A piston in a 40 mm air cylinder must trip magnetic switches outside the wall, so this part holds a ring magnet on its back. Datum: the piston's back face.

- Piston: a 10 mm hole on the axis, free for 3.2 mm, centres this part.
- Magnet: brittle ferrite ring 36 x 28 x 4, glued; the clamping force must not reach it.
- Clamp: one flanged M6 screw, 9 N m, head 13.6 across and 3.3 high.
- Buffer: ring 24 x 17 x 2.5, facing the cylinder's cover and 1 mm proud of this part. It takes the end-of-stroke blow and must stay in place without glue. The screw's head must not reach the cover first.
- Length beyond the piston: 5.8, so that the stroke comes out right.
- Must not disturb the magnet's field.
- 800 a year.

Steel would short-circuit the magnet's field, so I turn this from aluminium. Hub, magnet seat and rim come in one chucking, the buffer's side in a second.

The magnet slips over a 27.7 seat that is 4.3 long. The ring is only 4, so the screw clamps aluminium on aluminium and the ferrite stays unloaded. A rim, 36 across and 1.5 thick, traps it even if the glue lets go. A 9.96 hub, 2 long, centres the part in the piston.

The screw's head seats 3.4 below the end face, so its top stays just inside. Around it lies the buffer's recess, 1.5 deep, so the ring stands 1 mm proud and meets the cover first. The recess is dovetailed, 23.4 at the lip and 24.2 at the floor, which keeps the buffer in.

The part in CadQuery (millimetres):

```python
"""Magnet holder."""

import cadquery as cq

SMALL_CHAMFER = 0.3
LEAD_IN = 0.5
BUFFER_RECESS = 1.5
BUFFER_LIP_D, BUFFER_FLOOR_D = 23.4, 24.2  # the recess is dovetailed, so that its lip keeps the buffer
HOLDER_D, HOLDER_RIM, HOLDER_HUB_L = 36, 1.5, 2
MAGNET_BORE, MAGNET_T, MAGNET_PLAY = 28, 4, 0.3
SPIGOT_D = 10
SPIGOT_PLAY = 0.04
MAGNET_SEAT_D, MAGNET_SEAT_L = MAGNET_BORE - MAGNET_PLAY, MAGNET_T + MAGNET_PLAY
HOLDER_T = MAGNET_SEAT_L + HOLDER_RIM
PISTON_SCREW_HOLE, PISTON_SCREW_BORE, PISTON_SCREW_SUNK = 6.6, 14.5, 3.4  # ISO 7380-2, 9 N m


def half_section(points):
    """The sketch of a round piece from (diameter, z) corners."""
    return cq.Workplane("XZ").polyline([(d / 2, z) for d, z in points]).close()


def buffer_recess(face_z, way):
    """The wall of a buffer's recess, from a face inward along way."""
    return [(BUFFER_LIP_D + 2 * SMALL_CHAMFER, face_z), (BUFFER_LIP_D, face_z + way * SMALL_CHAMFER), (BUFFER_FLOOR_D, face_z + way * BUFFER_RECESS)]


HOLDER_PROFILE = [(SPIGOT_D - SPIGOT_PLAY - 2 * SMALL_CHAMFER, -HOLDER_HUB_L), (SPIGOT_D - SPIGOT_PLAY, SMALL_CHAMFER - HOLDER_HUB_L), (SPIGOT_D - SPIGOT_PLAY, 0),
                  (MAGNET_SEAT_D - 2 * LEAD_IN, 0), (MAGNET_SEAT_D, LEAD_IN), (MAGNET_SEAT_D, MAGNET_SEAT_L), (HOLDER_D - 2 * SMALL_CHAMFER, MAGNET_SEAT_L),
                  (HOLDER_D, MAGNET_SEAT_L + SMALL_CHAMFER), (HOLDER_D, HOLDER_T - SMALL_CHAMFER), (HOLDER_D - 2 * SMALL_CHAMFER, HOLDER_T)]

recess = half_section([(0, HOLDER_T), *buffer_recess(HOLDER_T, -1), (0, HOLDER_T - BUFFER_RECESS)]).revolve(360, (0, 0, 0), (0, 1, 0))

holder = (
    half_section([(0, -HOLDER_HUB_L), *HOLDER_PROFILE, (0, HOLDER_T)])
    .revolve(360, (0, 0, 0), (0, 1, 0))
    .faces(">Z")
    .workplane(origin=(0, 0, HOLDER_T))
    .cboreHole(PISTON_SCREW_HOLE, PISTON_SCREW_BORE, PISTON_SCREW_SUNK)
    .cut(recess)
)

result = holder
```
